Two small motors stick out of the lower face of a robot's wrist and need a cover against rain and knocks. From the gripper's roll axis, with z from the wrist's pitch axis, that face is at z -34, outlined by tangents round circles of radius 35 at (0, 0), 24 at (-37, 0) and 8 at (±26, 28), with M4 threads at (26, 28), (-27, 30) and (12, -27.5). One motor, 32 mm thick, stands on the axis and ends at z -84, in a pocket of 39 mm; the other stands at (-37, 0) and ends at z -64, in a pocket of 37 mm; their leads come down round (0, 21) in a channel 18 mm wide. The yearly need is 20 pieces.

The cover hangs at the end of an arm, so it should weigh little and still take a knock. I mill it from a 6061-T6 billet, which allows thin walls without seams.

It has two depths. The motor on the axis is 20 mm longer, so only its part goes down to z -90; the rest stops at -70. Inside, both pockets carry on from the wrist at the same width and leave 3 mm below each motor. The leads' channel goes down to full depth beside the longer motor, so the wires can turn in at its end.

Walls are 2.5 mm round the motors and 3 mm at the channel, and both floors are 3 mm. At the top a 5 mm flange repeats the outline of the wrist's face, which gives a broad joint for sealant. Three 4.5 mm holes take the M4 screws.

CAD program (FreeCAD, mm):

```python
"""Wrist tail."""

import FreeCAD as App
import Part
from FreeCAD import Vector
from math import acos, atan2, cos, degrees, dist, radians, sin


def polar(r, angle, about=(0, 0)):
    return Vector(about[0] + r * cos(radians(angle)), about[1] + r * sin(radians(angle)), 0)


def heading(a, b):
    return degrees(atan2(b[1] - a[1], b[0] - a[0]))


CLEARANCE = {3: 3.4, 4: 4.5, 5: 5.5, 6: 6.6, 8: 9, 10: 11}
WRIST_R = 35
LOBE_R = 24
WRIST_FOOT = -34
ROLL_MOTOR = (-37, 0)
TAIL_SCREWS = [(26, 28), (-27, 30), (12, -27.5)]


def lobes(*circles):
    """Circles (x, y, r), each joined to the next by its tangents."""
    faces = []
    for (*a, ra), (*b, rb) in zip(circles, circles[1:]):
        way, off = heading(a, b), degrees(acos((ra - rb) / dist(a, b)))
        a1, a2 = polar(ra, way + off, a), polar(ra, way - off, a)
        b1, b2 = polar(rb, way - off, b), polar(rb, way + off, b)
        faces.append(Part.Face(Part.Wire([
            Part.Arc(a1, polar(ra, way + 180, a), a2).toShape(),
            Part.LineSegment(a2, b1).toShape(),
            Part.Arc(b1, polar(rb, way, b), b2).toShape(),
            Part.LineSegment(b2, a1).toShape(),
        ])))
    return faces


def slab(faces, z0, z1):
    solid = None
    for face in faces:
        prism = face.translated(Vector(0, 0, z0)).extrude(Vector(0, 0, z1 - z0))
        solid = prism if solid is None else solid.fuse(prism).removeSplitter()
    return solid


def drill(shape, z, spots, d, depth):
    for x, y in spots:
        shape = shape.cut(Part.makeCylinder(d / 2, depth, Vector(x, y, z - depth)))
    return shape


def wrist_outline():
    return (lobes((0, 0, WRIST_R), (*ROLL_MOTOR, LOBE_R))
            + lobes((*ROLL_MOTOR, LOBE_R), (-26, 28, 8), (26, 28, 8), (0, 0, WRIST_R)))


def motor_room():
    """Room for both wrist motors, with a channel for their leads."""
    return (lobes((0, 0, 19.5), (*ROLL_MOTOR, 18.5))
            + lobes((0, 0, 9), (0, 21, 9), (-30, 9, 9)))


piece = slab(wrist_outline(), WRIST_FOOT - 5, WRIST_FOOT)
piece = piece.fuse(slab(lobes((0, 21, 12), (*ROLL_MOTOR, 21), (0, 0, 22)), -70, WRIST_FOOT - 5)).removeSplitter()
piece = piece.fuse(slab(lobes((0, 0, 22), (0, 21, 12)), -90, WRIST_FOOT - 5)).removeSplitter()
piece = piece.cut(slab(motor_room(), -67, WRIST_FOOT)).removeSplitter()
piece = piece.cut(slab(lobes((0, 0, 19.5), (0, 21, 9)), -87, WRIST_FOOT)).removeSplitter()
piece = drill(piece, WRIST_FOOT, TAIL_SCREWS, CLEARANCE[4], 5)

result = piece.removeSplitter()
Part.show(result)
```
